The dry electronics housing of a mine survey robot lies across the vehicle and must stand 4.9 MPa of mine water; three are needed a year. Measured from the middle of its axis, side plates bored 192.4 mm stand at ±135 to ±155, and caps close it at ±166, each with a plug 174.8 across and 16 long, two 170 × 3 O-rings and six M4 screws on a 184 circle. Within ±15 a swinging wheel's bushes, bored 200.4, turn on its outside; from 15 to 23 each way sits a collar with a flat 98.1 above the axis. A shelf 173.6 wide and 6 thick enters from starboard, sheds heat through both edges and takes two M3 screws in its port end, at 140, 82.5 off the axis. Twenty M12 connectors, 21 across, enter on top, four M10 and four M14 glands below. A leak tape must catch the first water.

I turn it from thick 6061-T6 tube, 200 mm outside and 332 long, with 192 mm spigots for the side plates, and hard anodise it. The middle is bored 183, so water gathers there on the tape. The 8.5 mm wall sees 2 × 4.9 × 100² / (100² − 91.5²) = 60 MPa.

Toward the ends the bore is 174, which brings the metal within 0.2 mm of the shelf's edges and leaves 11 mm for the connector threads. Five flats, 18° apart and 98 from the axis, hold the connectors 31 mm apart; one flat below takes the glands. The top flat runs in to 15 mm from the middle and keys the collars.

That flat thins the wall to 6.5 mm, and the lower one leaves 5 mm over a 4 mm length: 4.9 × 96.5 / 5 = 95 MPa before bending. This needs a proof test. Two lugs at the port end, each 20 mm wide, stop the shelf and take its screws, and mouths of 177.2 let the O-rings enter unpinched. The lugs are what I leave of a turned flange. Whole, it would stand 9 mm above the bore and dam about 2.5 ml of what leaks past the port cap, so the tape would miss the first water from there. The robot pitches about this axis, so the lowest point wanders round the flange and one gap won't do. I therefore mill away all the rest, to 0.2 mm below the 174 bore. Even with a lug lowest, under 0.2 ml stays behind it.

The model, in CadQuery:

```python
"""Main tube, from the middle of its axis: z runs along it to port, and y is up."""

from math import cos, radians, sin, tan
import cadquery as cq

SIDE_IN = 135
TUBE_R, SPIGOT_R, SEAL_R, LAND_R, TUBE_HALF = 100, 96, 87.5, 87, 166
TUBE_LEAD_IN = (88.6, 3)  # the mouth is wider than the fitted O-rings and slopes at 20 degrees
SUMP_R = 91.5
SUMP_HALF = 74
SHELF_STOP = (78, 140, 145)  # a flange in the port end: its radius and faces
STOP_GAPS = (20, 0.2, 3)  # it is milled away but for a lug at each shelf screw, so it dams no leak: lug width, depth below the bore, cutter's radius
PORT_FLAT, PORT_ANGLES, PORT_ROWS = 98, (-36, -18, 0, 18, 36), (84, 118)  # connectors on five flats on top, 31 apart and more
KEEL_FLAT, KEEL_X, KEEL_ROWS = 96.5, 15, (90, 119)  # penetrators on the flat below
KEY_START, FLAT_START = 15, 70  # where the top flat begins, and the others
CAP_SCREW_R = 92
CAP_SCREWS = 6
PLUG_THREAD = 10
CONNECTOR_THREAD = 12
PACK_GLAND_THREAD = 14
SHELF_SCREW_X = 82.5
PITCH = {4: 0.7}
CLEAR = {3: 3.4}
BOTH = (-1, 1)


def tapped(d, depth):
    """The room of one blind thread, up from the origin; it is drilled two pitches deeper and ends in the drill's point."""
    r, drill = d / 2, (d - PITCH[d]) / 2
    end = depth + 2 * PITCH[d]
    points = [(0, -1), (r, -1), (r, depth), (drill, depth), (drill, end), (0, end + drill / tan(radians(59)))]
    return cq.Workplane("XZ").polyline(points).close().revolve(360, (0, 0, 0), (0, 1, 0))


TUBE_END_SECTION = ([(SPIGOT_R - 1, -TUBE_HALF), (SPIGOT_R, 1 - TUBE_HALF), (SPIGOT_R, -SIDE_IN), (TUBE_R - 0.5, -SIDE_IN), (TUBE_R, 0.5 - SIDE_IN)],
                    [(TUBE_LEAD_IN[0], -TUBE_HALF), (SEAL_R, TUBE_LEAD_IN[1] - TUBE_HALF), (SEAL_R, 19 - TUBE_HALF), (LAND_R, 20 - TUBE_HALF)])
STOP_SECTION = [(LAND_R, SHELF_STOP[1]), (SHELF_STOP[0], SHELF_STOP[1]), (SHELF_STOP[0], SHELF_STOP[2]), (LAND_R, SHELF_STOP[2])]
outside, inside = [half + middle + [(r, -z) for r, z in half[::-1]] for half, middle in zip(TUBE_END_SECTION, ([], STOP_SECTION))]
STOP_THICK = SHELF_STOP[2] - SHELF_STOP[1]


def stop_gaps():
    """What is milled out of the flange, above and below the shelf's lugs."""
    lug, depth, corner = STOP_GAPS
    lugs = cq.Workplane("XY").rect(2 * TUBE_R, lug).extrude(STOP_THICK)
    return (
        cq.Workplane("XY")
        .circle(LAND_R + depth)
        .extrude(STOP_THICK)
        .cut(lugs)
        .edges("|Z")
        .fillet(corner)
        .translate((0, 0, SHELF_STOP[1]))
    )


tube = cq.Workplane("XZ").polyline(outside + inside[::-1]).close().revolve(360, (0, 0, 0), (0, 1, 0))
tube = tube.cut(cq.Workplane("XY").circle(SUMP_R).extrude(SUMP_HALF, both=True))
tube = tube.cut(stop_gaps())

flats = [(-angle, PORT_FLAT, FLAT_START if angle else KEY_START) for angle in PORT_ANGLES] + [(180, KEEL_FLAT, FLAT_START)]
for angle, height, start in flats:
    for s in BOTH:
        flat = (
            cq.Workplane("XY")
            .box(2 * TUBE_R, TUBE_R, TUBE_HALF - start, centered=(True, False, False))
            .translate((0, height, min(s * start, s * TUBE_HALF)))
            .rotate((0, 0, 0), (0, 0, 1), angle)
        )
        tube = tube.cut(flat)

# connectors
for angle in PORT_ANGLES:
    up = cq.Vector(sin(radians(angle)), cos(radians(angle)), 0)
    ports = (
        cq.Workplane(cq.Plane(origin=up * PORT_FLAT, xDir=(0, 0, 1), normal=up))
        .pushPoints([(s * row, 0) for s in BOTH for row in PORT_ROWS])
        .circle(CONNECTOR_THREAD / 2)
        .extrude(-(PLUG_THREAD + 3.5))
    )
    tube = tube.cut(ports)

# penetrators
for row, d in zip(KEEL_ROWS, (10, PACK_GLAND_THREAD)):
    ports = (
        cq.Workplane("XZ", origin=(0, -KEEL_FLAT, 0))
        .rarray(2 * KEEL_X, 2 * row, 2, 2)
        .circle(d / 2)
        .extrude(-(PLUG_THREAD + 3.5))
    )
    tube = tube.cut(ports)

# cap screws
thread = tapped(4, 11.5).val()
for s in BOTH:
    threads = (
        cq.Workplane(cq.Plane(origin=(0, 0, s * TUBE_HALF), xDir=(1, 0, 0), normal=(0, 0, -s)))
        .polarArray(CAP_SCREW_R, 0, 360, CAP_SCREWS)
        .eachpoint(lambda loc: thread.moved(loc), useLocalCoordinates=True)
    )
    tube = tube.cut(threads)

# shelf screws
shelf_bolts = (
    cq.Workplane("XY", origin=(0, 0, SHELF_STOP[1]))
    .pushPoints([(s * SHELF_SCREW_X, 0) for s in BOTH])
    .circle(CLEAR[3] / 2)
    .extrude(STOP_THICK)
)
tube = tube.cut(shelf_bolts)

result = tube
```
